This part hangs a welding robot's forearm on its roll gearbox, inside the elbow's barrel. Distances run rearward from the forearm's face; angles are anticlockwise seen from the rear.
- Forearm: 54 mm register, 4 deep; six M6 screws reaching 13 mm in, radius 38, at 0, 85, 135, 180, 210 and 330°; 6 mm pin, radius 42, at 270°.
- Barrel: seal lip at 1–13 and ball bearing at 13–29, both 110 mm bore.
- Gearbox output at 121: 110 across, 58 register, sixteen M5 threads on a 100 circle from 22.5°; 4 mm pin, radius 50, at 11.25°.
- A fixed 32 mm tube ends inside, at 111; a 32 x 47 x 7 seal closes the gap. A 25 mm cable passes through.
- Four leads coil round the part, drawn in to 29 mm radius, and leave forward through a 22 mm grommet, radius 40.5, at 45°.
- Peak torque 216 N m; bending 90 N m.
- 400 yearly.

The leads need a deep waist between two large ends, which gives a spool. It is turned from 6061 hollow bar and hard anodised, because a seal lip runs on it.

The front drum, 110 mm across and 29 long, carries lip and bearing together. The waist is 56 mm outside and 44 inside, so the drawn-in coil clears it by 1 mm. At peak torque it sees 10 MPa in shear, and about 8 MPa from bending.

The rear flange is 8 mm thick and takes eight M5 screws, every second thread of the gearbox. They hold 8 × 9.5 kN × 0.15 × 50 mm = 570 N m. Their heads lie behind the drum, so eight 6 mm holes through the drum let a key reach them.

The 22 mm grommet hole leaves 3.5 mm of drum outside it. The tube's seal sits in a 47 mm counterbore at the rear end. Short spigots centre both ends, and reamed holes take the pins.

The model, in CadQuery:

```python
"""J4 spool. Joins the forearm to its reducer; the wrist motors' leads coil round its waist."""

import math
import cadquery as cq


def polar(radius, angle):
    return (radius * math.cos(math.radians(angle)), radius * math.sin(math.radians(angle)))


LEAD_IN, EDGE = 0.8, 0.5  # chamfers of seats and of turned edges
FIT = 0.04
M6_PITCH = 1
M5_CLEAR = 5.5
WAVE_4_FLANGE_LENGTH, WAVE_4_LENGTH = 26, 48
WAVE_4_OUTPUT, WAVE_4_OUT_PCD, WAVE_4_PILOT = 110, 100, 58
CARRIER_DOWEL = (6, 16)
WRIST_DOWEL = (4, 10)
BARREL_FRONT = -236
J4_SEAT = -94
J4_BEARING = (110, 140, 16)
J4_BORE = 44
J4_GUARD_D = 32
J4_TUBE_SEAL = (J4_GUARD_D, 47, 7)  # between spool and guard
SPOOL_DRUM, SPOOL_WAIST, SPOOL_FLANGE, SPOOL_PILOT = 29, 56, 8, 54
SPOOL_SCREWS = [polar(38, a) for a in (85, 135, 180, 210, 330, 0)]
LEAD_R = 40.5
LEAD_ANGLE = 45
LEAD_HOLE = 22
SPOOL_LEAD, SPOOL_DOWEL = polar(LEAD_R, LEAD_ANGLE), polar(42, 270)
J4_DOWEL = polar(WAVE_4_OUT_PCD / 2, 11.25)
RING_FACE = BARREL_FRONT - 1
DRILL_TIP = math.tan(math.radians(20)) / 2  # a 140 degree point, in diameters

J4_OUTPUT_FACE = J4_SEAT + WAVE_4_FLANGE_LENGTH - WAVE_4_LENGTH
SPOOL_END = J4_OUTPUT_FACE - RING_FACE  # from the forearm's flange to the reducer's output
SPOOL_SEAL_AT = SPOOL_END + 3 - J4_TUBE_SEAL[2]


def blind_holes(spots, d, depth, pilot_d, pilot_depth):
    """Tapped or reamed holes going up from z = 0, each with the end of its drill."""
    hole = (
        cq.Workplane("XZ")
        .polyline([
            (0, 0),
            (d / 2, 0),
            (d / 2, depth),
            (pilot_d / 2, depth),
            (pilot_d / 2, pilot_depth),
            (0, pilot_depth + pilot_d * DRILL_TIP),
        ])
        .close()
        .revolve(360, (0, 0, 0), (0, 1, 0))
        .val()
    )
    return cq.Workplane("XY").pushPoints(spots).eachpoint(lambda loc: hole.moved(loc))


# half the section, as (radius, height)
pilot_r = (SPOOL_PILOT - FIT) / 2
drum_r = (J4_BEARING[0] - 0.02) / 2
waist_r = SPOOL_WAIST / 2
flange_r = (WAVE_4_OUTPUT - 0.5) / 2
output_pilot_r = (WAVE_4_PILOT - FIT) / 2
bore_r = J4_BORE / 2
seal_r = J4_TUBE_SEAL[1] / 2
bottom, top = -3, SPOOL_END + 3
flange_at = SPOOL_END - SPOOL_FLANGE

profile = [
    (pilot_r - EDGE, bottom),
    (pilot_r, bottom + EDGE),
    (pilot_r, 0),
    (drum_r - EDGE, 0),
    (drum_r, EDGE),
    (drum_r, SPOOL_DRUM - EDGE),
    (drum_r - EDGE, SPOOL_DRUM),
    (waist_r, SPOOL_DRUM),
    (waist_r, flange_at),
    (flange_r - EDGE, flange_at),
    (flange_r, flange_at + EDGE),
    (flange_r, SPOOL_END - EDGE),
    (flange_r - EDGE, SPOOL_END),
    (output_pilot_r, SPOOL_END),
    (output_pilot_r, top - EDGE),
    (output_pilot_r - EDGE, top),
    (seal_r + EDGE, top),
    (seal_r, top - EDGE),
    (seal_r, SPOOL_SEAL_AT),
    (bore_r + EDGE, SPOOL_SEAL_AT),
    (bore_r, SPOOL_SEAL_AT - EDGE),
    (bore_r, bottom + EDGE),
    (bore_r + EDGE, bottom),
]
spool = cq.Workplane("XZ").polyline(profile).close().revolve(360, (0, 0, 0), (0, 1, 0))

# lead hole
spool = spool.cut(cq.Workplane("XY").center(*SPOOL_LEAD).circle(LEAD_HOLE / 2).extrude(SPOOL_DRUM + 1))
spool = spool.edges(cq.selectors.NearestToPointSelector((*SPOOL_LEAD, 0))).chamfer(LEAD_IN)

# screws
spool = spool.cut(blind_holes(SPOOL_SCREWS, 6, 16, 6 - M6_PITCH, 16 + 2.5 * M6_PITCH))

# forearm dowel, reamed for half a dowel
dowel_depth = CARRIER_DOWEL[1] / 2 + 0.5
spool = spool.cut(
    blind_holes([SPOOL_DOWEL], CARRIER_DOWEL[0], dowel_depth, CARRIER_DOWEL[0] - 0.2, dowel_depth + 1.5)
)

# driver ways
spool = spool.cut(
    cq.Workplane("XY")
    .polarArray(WAVE_4_OUT_PCD / 2, 22.5, 360, 8)
    .circle(6 / 2)
    .extrude(SPOOL_DRUM + 1)
)

# output screws
spool = spool.cut(
    cq.Workplane("XY", origin=(0, 0, SPOOL_END))
    .polarArray(WAVE_4_OUT_PCD / 2, 22.5, 360, 8)
    .circle(M5_CLEAR / 2)
    .extrude(-SPOOL_FLANGE - 1)
)

# dowel
spool = spool.cut(
    cq.Workplane("XY", origin=(0, 0, SPOOL_END))
    .pushPoints([J4_DOWEL])
    .circle(WRIST_DOWEL[0] / 2)
    .extrude(-SPOOL_FLANGE - 1)
)

result = spool
```
